The base of a rolling machine column is enclosed by two welded halves. This is the right half, 120 a year. It is lowered over a finished chassis and keeps powder off the drive.

Datum: the base's middle, at floor level.
- The enclosure is 460 x 560 mm outside, from 28 to 270 mm high. Rails stand 235 mm to the side, up to 80 mm high.
- The other half meets it 50 mm right of the middle at the rear, and 50 mm left at the front.
- The chassis side is at 225.5 mm. It has M6 threads 58 mm high, at 95 and 165 mm fore and aft.
- 20 mm wheel hubs stick out at 39 mm height, 210 mm fore and aft.
- A lock block, 15 mm thick and up to 113 mm high, passes the wall 30 mm behind the middle. It must not lift out.
- Screwed panels: 410 x 192 mm at each end, centred 146 mm high; two of 184 x 150 mm at the side, centred 180 mm high and 143 mm fore and aft.
- The gearmotor leaves at the rear, along a floor 28 mm high.

One sheet of 3 mm DC01, laser cut and bent twice to a U, gives the side wall and this half's share of both end walls. The only seams are the two where the halves meet.

Everything in the way below is open downward, so the half can drop over it. Two 24 mm slots clear the wheel hubs. A 21 mm notch clears the lock and ends at 116 mm, 3 mm above the block, which therefore cannot lift out.

The side wall's inner face is at 227 mm. That leaves 1.5 mm to the chassis for lowering, to be filled by shims before the M6 screws are tightened through 6.6 mm holes.

Each window is 14 mm smaller than its panel all round, which leaves a rim for pressed-in M4 clinch nuts in 5.4 mm holes. The rear window is open to the bottom edge, because a fixed strip there would stop the gearmotor; a loose sill closes it.

The part in FreeCAD (millimetres):

```python
"""Right housing."""

import FreeCAD as App
import Part
from FreeCAD import Vector

CLEAR = {3: 3.4, 4: 4.5, 5: 5.5, 6: 6.6, 8: 9, 10: 11, 12: 13.5, 16: 17.5}
SPACER_D = 20
RAIL_H = 80
TRACK_T = 5
BASE_W, BASE_L, BASE_Y, BASE_LOW, BASE_TOP, BASE_T = 460, 560, 100, 28, 270, 3
BASE_SEAM = 50  # the two halves meet this far from the middle of each end
PANEL_SCREW_INSET = 7
PANEL_LAP = 14
END_PANEL_W, END_PANEL_H, END_PANEL_Z = 410, 192, 146
SIDE_PANEL_W, SIDE_PANEL_H, SIDE_PANEL_Z, SIDE_PANEL_PITCH = 184, 150, 180, 286
END_PANEL_SCREWS = [(i * (END_PANEL_W / 2 - PANEL_SCREW_INSET) / 2, k * (END_PANEL_H / 2 - PANEL_SCREW_INSET)) for i in range(-2, 3) for k in (-1, 0, 1) if k or abs(i) == 2]
SIDE_PANEL_SCREWS = [(i * (SIDE_PANEL_W / 2 - PANEL_SCREW_INSET), k * (SIDE_PANEL_H / 2 - PANEL_SCREW_INSET)) for i in (-1, 1) for k in (-1, 1)]
WINDOW_W, WINDOW_H = END_PANEL_W - 2 * PANEL_LAP, END_PANEL_H - 2 * PANEL_LAP
CLINCH_HOLE = 5.4
SHIM_Y = 130
HOUSING_SCREW_PITCH, HOUSING_SCREW_Z = 70, 58
WHEEL_D = 68
WHEEL_BASE = 420
LOCK_Y = 70
LOCK_T = 15
LOCK_LIFT = 4
LOCK_ARM_H = 20
LOCK_ROOM = 3
PAD_H = 9
HOUSING_SCREWS = [i * SHIM_Y + k * HOUSING_SCREW_PITCH / 2 for i in (-1, 1) for k in (-1, 1)]
WHEEL_Z = TRACK_T + WHEEL_D / 2
LOCK_ARM_LOW = RAIL_H + PAD_H + LOCK_LIFT
SIDES = (-1, 1)
X, Y, Z = Vector(1, 0, 0), Vector(0, 1, 0), Vector(0, 0, 1)


def bent(points, t, r, height):
    """Sheet standing on XY, with square bends of inner radius r. The points run along one face, and the metal lies to their left."""
    face = [Vector(*p) for p in points]
    lefts = [Z.cross(b - a).normalize() for a, b in zip(face, face[1:])]
    other = [p + (a + b) * t for p, a, b in zip(face, [Vector(), *lefts], [*lefts, Vector()])]
    section = Part.Face(Part.makePolygon([*face, *other[::-1], face[0]]))
    sheet = section.extrude(Z * height)
    for k in range(1, len(face) - 1):
        outer, inner = (face[k], other[k]) if lefts[k - 1].cross(lefts[k]).z > 0 else (other[k], face[k])
        for corner, radius in ((inner, r), (outer, r + t)):
            middle = corner + Z * (height / 2)
            sheet = sheet.makeFillet(radius, [e for e in sheet.Edges if (e.CenterOfMass - middle).Length < 0.001])
    return sheet


def rounded(box, axis, r):
    """The box with its edges along the axis rounded."""
    return box.makeFillet(r, [e for e in box.Edges if abs(e.tangentAt(e.FirstParameter).dot(axis)) > 0.99])


def housing_half(rear):
    """About the middle of the base, with its side wall looking along x. rear is the sign of y at the end whose window has no sill."""
    x, y = BASE_W / 2, BASE_L / 2
    half = bent([(BASE_SEAM, -y, BASE_LOW), (x, -y, BASE_LOW), (x, y, BASE_LOW), (-BASE_SEAM, y, BASE_LOW)], BASE_T, BASE_T, BASE_TOP - BASE_LOW)

    start, depth = -y - BASE_T, 2 * (y + BASE_T)
    window = Part.makeBox(WINDOW_W, depth, WINDOW_H, Vector(-WINDOW_W / 2, start, END_PANEL_Z - WINDOW_H / 2))
    cuts = [rounded(window, Y, 8)]
    for u, v in END_PANEL_SCREWS:
        cuts.append(Part.makeCylinder(CLINCH_HOLE / 2, depth, Vector(u, start, END_PANEL_Z + v), Y))
    half = half.cut(cuts)
    half = half.cut(Part.makeBox(WINDOW_W, 2 * BASE_T, END_PANEL_Z, Vector(-WINDOW_W / 2, rear * y - BASE_T, 0)))

    start, depth = x - 2 * BASE_T, 4 * BASE_T
    w, h = SIDE_PANEL_W - 2 * PANEL_LAP, SIDE_PANEL_H - 2 * PANEL_LAP
    cuts = []
    for s in SIDES:
        mid = s * SIDE_PANEL_PITCH / 2
        cuts.append(rounded(Part.makeBox(depth, w, h, Vector(start, mid - w / 2, SIDE_PANEL_Z - h / 2)), X, 8))
        for u, v in SIDE_PANEL_SCREWS:
            cuts.append(Part.makeCylinder(CLINCH_HOLE / 2, depth, Vector(start, mid + u, SIDE_PANEL_Z + v), X))
    for s in SIDES:  # notches that drop over the wheel bushes
        mid, r = s * WHEEL_BASE / 2, (SPACER_D + 4) / 2
        low, high = WHEEL_Z - 40, WHEEL_Z
        left, right = Vector(start, mid - r, high), Vector(start, mid + r, high)
        sides = Part.makePolygon([left, Vector(start, mid - r, low), Vector(start, mid + r, low), right])
        top = Part.Arc(right, Vector(start, mid, high + r), left).toShape()
        cuts.append(Part.Face(Part.Wire([*sides.Edges, top])).extrude(X * depth))
    for v in HOUSING_SCREWS:
        cuts.append(Part.makeCylinder(CLEAR[6] / 2, depth, Vector(start, v, HOUSING_SCREW_Z), X))
    return half.cut(cuts)


half = housing_half(-1)
# drops over the lock and keeps it in
lock_w = LOCK_T + 2 * LOCK_ROOM
half = half.cut(Part.makeBox(2 * BASE_T, lock_w, LOCK_ARM_LOW + LOCK_ARM_H + LOCK_ROOM, Vector(BASE_W / 2 - BASE_T, LOCK_Y - BASE_Y - lock_w / 2, 0)))

result = half.removeSplitter()
Part.show(result)
```
